Needed: 200,000 dust caps a year for the top of a dial indicator, where the spindle rises out of its bush. Heights are from the bush's flange.

- The flange is 9.5 mm across. Above it the bush has an M8 x 0.75 thread from 1.2 to 5 mm, then a 6.8 mm neck up to 7.1 mm.
- A 5.6 mm screw head on the spindle moves inside the cap. Its top reaches 20 mm at full lift and must not touch.
- A groove along the bush's bore vents the cap into the gauge's case as the spindle moves, so the cap needs no hole.
- The gauge's bezel passes 6.4 mm in front of the cap's axis.
- Put on and taken off with fingers, no tools.
- Oil mist, dust, splashes, 0 to 40 C.
- The moulding shop has no unscrewing cores.

Acetal stands oil and cuts a clean thread, and moulding suits the number. Without unscrewing cores the thread cannot come from the mould, so the cap is moulded with a plain bore, then drilled 7.25 mm and tapped 5.6 mm deep, past the end of the bush's thread.

The cap is 21.5 mm high with a 1.1 mm top, which leaves 0.4 mm over the screw head at full lift. Inside, the bore tapers by 1 degree to 6.4 mm, still clear of the 5.6 mm head.

The base is 10.6 mm across, for wall around the thread, and stays clear of the bezel. It carries 48 ribs, 0.2 mm high, for the fingers. Above it the body steps down to 9 mm, which keeps the wall there near 1 mm, against about 1.7 mm in the base as moulded.

CAD program (CadQuery, mm):

```python
"""Cap. z runs up the spindle from the dial's centre; the cap's foot rests on the bush's flange at z = 27.1."""

import cadquery as cq
from math import atan2, cos, radians, sin, tan

LEAD = 0.4
DRAFT = 1
CORE_DRAFT = 1.5
SEAT_OUT = 26.3
FLANGE_T = 0.8
CAP_THREAD = 8
CAP_PITCH = 0.75
CAP_TAP = 5.6
CAP_DRILL = 7
CAP_BORE = 7.1
CAP_WALL = 1.1
CAP_TOP, CAP_DOME, CAP_STEP, CAP_BASE_D, CAP_D, CAP_RIBS, CAP_RIB_H = 48.6, 0.3, 36.2, 10.6, 9, 48, 0.2
CAP_FOOT = SEAT_OUT + FLANGE_T


def polar(r, angle):
    return r * cos(radians(angle)), r * sin(radians(angle))


def slope(length, angle):
    return length * tan(radians(angle))


def turned(outline):
    """A body of revolution about z, from its half section as (radius, z)."""
    return cq.Workplane("XZ").polyline(outline).close().revolve(360, (0, 0, 0), (0, 1, 0))


def serrated(d, depth, count):
    """The corners of a straight knurl."""
    return [polar(d / 2 - depth * low, (k + at) * 360 / count) for k in range(count) for at, low in ((-0.2, 0), (0.2, 0), (0.5, 1))]


def drilled(d, depth):
    """A blind hole from z = 0 upward, with the drill's point."""
    return turned([(0, 0), (d / 2, 0), (d / 2, depth), (0, depth + slope(d / 2, 31))])


def cap_moulding():
    top, brim = CAP_TOP - CAP_WALL, CAP_TOP - CAP_DOME
    r = CAP_D / 2 - slope(brim - CAP_STEP, CORE_DRAFT)
    step_d = CAP_BASE_D - 2 * slope(CAP_STEP - CAP_FOOT, DRAFT)
    skirt = (
        cq.Workplane("XY", origin=(0, 0, CAP_FOOT))
        .polyline(serrated(CAP_BASE_D, CAP_RIB_H, CAP_RIBS)).close()
        .workplane(offset=CAP_STEP - CAP_FOOT)
        .polyline(serrated(step_d, CAP_RIB_H * step_d / CAP_BASE_D, CAP_RIBS)).close()
        .loft(ruled=True)
        .cut(turned([(CAP_D / 2, CAP_STEP), (CAP_BASE_D / 2, CAP_STEP - 1), (CAP_BASE_D / 2, CAP_STEP)]))
    )

    # the dome is level at the axis and falls by CAP_DOME to the brim
    half = atan2(CAP_DOME, r)
    dome_r = r / sin(2 * half)
    crown = (
        cq.Workplane("XZ")
        .moveTo(0, CAP_STEP)
        .lineTo(CAP_D / 2, CAP_STEP)
        .lineTo(r, brim)
        .threePointArc((dome_r * sin(half), CAP_TOP - dome_r * (1 - cos(half))), (0, CAP_TOP))
        .close()
        .revolve(360, (0, 0, 0), (0, 1, 0))
        .edges(cq.selectors.RadiusNthSelector(0))
        .fillet(LEAD)
    )

    bore = turned([
        (0, CAP_FOOT),
        (CAP_BORE / 2, CAP_FOOT),
        (CAP_BORE / 2 - slope(top - CAP_FOOT, DRAFT), top),
        (0, top),
    ])
    return skirt.union(crown).cut(bore)


thread = cq.Workplane("XY", origin=(0, 0, CAP_FOOT)).circle(CAP_THREAD / 2).extrude(CAP_TAP)

result = (
    cap_moulding()
    .cut(drilled(CAP_THREAD - CAP_PITCH, CAP_DRILL).translate((0, 0, CAP_FOOT)))
    .cut(thread)
)
```
